This is the upper half of a generator's diesel tank. Sizes are from the middle of the joint with the lower half, x along the set.

1. It is seam-welded to a matching flange, and holds at least 4 L above the joint.
2. Four M6 bolts at x ±130, y ±222 fix both flanges to the rails.
3. Room: 330 mm in x, 470 mm in y, and 58 mm up to the frame tubes. The fuel gauge takes 7 mm of that height.
4. A filler neck, 60 mm outside and 50 mm inside, is welded on top at the centre.
5. The gauge's grommet needs a 34 mm hole at x 0, y 105, in a level face.
6. A 5 mm return pipe enters the wall on the -x side at y 150, 16 mm up.
7. 3,000 a year, outdoors.

A folded box would have welded corners that can leak. One draw in 1 mm DC01 gives a seamless dome, and 3,000 a year can carry the die. Bare DC01 rusts outdoors, so the tank is painted once it is welded.

The dome is 298 x 404 mm at the joint and 42 mm high, which leaves 9 mm between gauge and frame tubes. It holds about 0.29 x 0.39 m x 41 mm, or 4.6 L after rounding. Corners of 40 mm, about as large as the depth, walls leaning 12 degrees and a 14 mm top edge keep the draw easy enough for one stroke.

The flange, 328 x 462 mm, is 15 mm wide at the ends and 29 mm wide at the sides, where the four 7 mm bolt holes are. The bend leaves nearly 13 mm of the ends flat, and a seam weld in 1 mm sheet needs about 12 mm. A dome of 312 mm would leave only about 6 mm flat, so the joint might leak there. The lower half's designer is asked for the same 298 mm in x at the joint, with the flange kept at 328 mm, and to move the fuel outlet 7 mm inward with the -x wall, so that it stays clear of the floor's bend. The 56 mm filler hole leaves the neck a 2 mm rim to stand on. The return hole is pierced square to the leaning wall, so that its pipe fits closely for welding.

CAD program (FreeCAD, mm):

```python
"""Tank top."""

import FreeCAD as App
import Part
from FreeCAD import Vector
from math import cos, radians, sin, tan

DECK_BOLT_Y = 222
DECK_HOLE = 7
TANK_BOLT_X = 130
TANK_SIZE = (298, 404, 40)
TANK_UP = 42
GAUGE_Y = 105
SKIN = 1


def corners(w, h):
    return [(i * w / 2, j * h / 2) for i, j in ((1, -1), (1, 1), (-1, 1), (-1, -1))]


def oblong(w, h, r, z=0):
    """A rectangle with rounded corners, as a wire at height z."""
    arcs = []
    for k, (x, y) in enumerate(corners(w - 2 * r, h - 2 * r)):
        angles = [radians(90 * k + a) for a in (-90, -45, 0)]
        arcs.append([Vector(x + r * cos(a), y + r * sin(a), z) for a in angles])
    edges = []
    for arc, following in zip(arcs, arcs[1:] + arcs[:1]):
        edges.append(Part.Arc(*arc).toShape())
        edges.append(Part.LineSegment(arc[-1], following[0]).toShape())
    return Part.Wire(edges)


def level_edges(solid, z):
    return [e for e in solid.Edges if all(abs(v.Z - z) < 1e-4 for v in e.Vertexes)]


def boss(size, depth, draft, edge, inset=0, start=0):
    """A drafted block on XY with a rounded top edge; inset gives the same block that much smaller all round."""
    w, h, r = size
    top = depth - inset
    sections = []
    for z in (start, top):
        side = inset / cos(radians(draft)) + z * tan(radians(draft))
        sections.append(oblong(w - 2 * side, h - 2 * side, r - side, z))
    block = Part.makeLoft(sections, True, True)
    return block.makeFillet(edge - inset, level_edges(block, top))


def on_flange(block, z, r):
    """The block standing on a wide slab whose top is at z, blended into it."""
    whole = block.fuse(Part.makeBox(1000, 1000, 10, Vector(-500, -500, z - 10))).Solids[0]
    return whole.makeFillet(r, [e for e in level_edges(whole, z) if e.Length < 999])


def draw_faces(form, die=3):
    """The solids under the inner and the outer face of a deep-drawn shell; form(inset) gives the block that it covers."""
    return on_flange(form(SKIN), 0, die + SKIN), on_flange(form(0), SKIN, die)


def drawn(form, flange, die=3):
    """A deep-drawn shell with its flange on XY."""
    inside, outside = draw_faces(form, die)
    blank = Part.Face(oblong(*flange, -1)).extrude(Vector(0, 0, 300))
    return outside.cut(inside).common(blank)


TANK_HOLES = corners(2 * TANK_BOLT_X, 2 * DECK_BOLT_Y)
TANK_FLANGE = (TANK_SIZE[0] + 30, 2 * DECK_BOLT_Y + 18, 12)  # its ends are 15 wide, for the seam weld
NECK_HOLE = 56
GAUGE_D = 34
TANK_DRAFT, RETURN_TUBE, RETURN_AT = 12, 5, (150, 16)  # the injector's leak-off comes back here, away from the exhaust
RETURN_ORIGIN = Vector(RETURN_AT[1] * tan(radians(TANK_DRAFT)) - TANK_SIZE[0] / 2, *RETURN_AT)
RETURN_NORMAL = Vector(-cos(radians(TANK_DRAFT)), 0, sin(radians(TANK_DRAFT)))


def tank_top_form(inset):
    return boss(TANK_SIZE, TANK_UP, TANK_DRAFT, 14, inset, -2)


shell = drawn(tank_top_form, TANK_FLANGE)

holes = [(DECK_HOLE, x, y) for x, y in TANK_HOLES] + [(NECK_HOLE, 0, 0), (GAUGE_D, 0, GAUGE_Y)]
cutters = [Part.makeCylinder(d / 2, TANK_UP + 2, Vector(x, y, -1)) for d, x, y in holes]
cutters.append(Part.makeCylinder(RETURN_TUBE / 2, 3, RETURN_ORIGIN - RETURN_NORMAL * 2, RETURN_NORMAL))

result = shell.cut(cutters).removeSplitter()
Part.show(result)
```
